The working parts of a vacuum valve lift out through the top of its body, and this part is the fixed half of that joint. Take its underside as zero. The body tube, Ø42 outside and Ø39 inside, ends at 1 mm and is welded in from inside. On top lies a Ø62 plate with a Ø38.8 spigot 2.8 mm long, sealed by an O-ring of 39 × 2.5 mm that sits round the spigot. Four M4 screws on a Ø52.5 circle come down through the plate and reach 5.2 mm below its underside. When the handle is forced they pull with 3.1 kN in all. One side is high vacuum, the valve is baked to 150 °C, and 3,000 are made a year.

Four screws share 3.1 kN, about 780 N each, so the flange needs real thread depth. At 5 mm thick it gives each M4 screw 1.25 diameters of thread, tapped right through. Its outside is Ø62 to match the plate.

The O-ring sits in an open recess, Ø45.8 and 1.9 mm deep. That squeezes the 2.5 mm cord by 24% and fills about 74% of the room between spigot and recess wall. The plate lands metal on metal round it. Between recess and screw threads 1.35 mm of steel remains, so the screws stay outside the seal.

Below, a socket of Ø42.2 × 1 mm centres the body tube for its weld.

I turn it from hollow 304 bar. The top face, recess, bore and threads are cut after welding, since weld pull would spoil a finished sealing floor.

The model, in FreeCAD:

```python
"""Top flange."""

import math

import FreeCAD as App
import Part
from FreeCAD import Vector

EDGE, BEVEL = 0.3, 1  # small and large break on turned edges
SLIP = 0.1  # play on each side between the body tube and its socket
SHELL_D = 42
SHELL_BORE = 39
STACK_D = 62
FLANGE_T = 5
SCREWS, SCREW_CIRCLE = 4, 52.5
SCREW_D = 4
SHELL_SOCKET = 1
GLAND_D = 45.8
GLAND = 1.9


def rings(part, *places):
    """The circular edges round the axis at each (diameter, height)."""
    return [e for e in part.Edges if isinstance(e.Curve, Part.Circle) for d, z in places
            if abs(2 * e.Curve.Radius - d) < 0.01 and (e.Curve.Center - Vector(0, 0, z)).Length < 0.01]


def disc(d, z0, z1):
    """A cylinder on the axis, between two heights."""
    return Part.makeCylinder(d / 2, z1 - z0, Vector(0, 0, z0))


socket_d = SHELL_D + 2 * SLIP
flange = disc(STACK_D, 0, FLANGE_T)
flange = flange.cut(disc(SHELL_BORE, 0, FLANGE_T))
flange = flange.cut(disc(socket_d, 0, SHELL_SOCKET))
flange = flange.cut(disc(GLAND_D, FLANGE_T - GLAND, FLANGE_T))  # cut from the solid after welding, with the bore
flange = flange.makeChamfer(BEVEL, rings(flange, (STACK_D, 0)))
flange = flange.makeChamfer(EDGE / 2, rings(flange, (STACK_D, FLANGE_T), (GLAND_D, FLANGE_T), (socket_d, 0)))
for i in range(SCREWS):
    a = 2 * math.pi * i / SCREWS
    place = Vector(SCREW_CIRCLE / 2 * math.cos(a), SCREW_CIRCLE / 2 * math.sin(a), 0)
    flange = flange.cut(Part.makeCylinder(SCREW_D / 2, FLANGE_T, place))  # M4, tapped through

result = flange
Part.show(result)
```
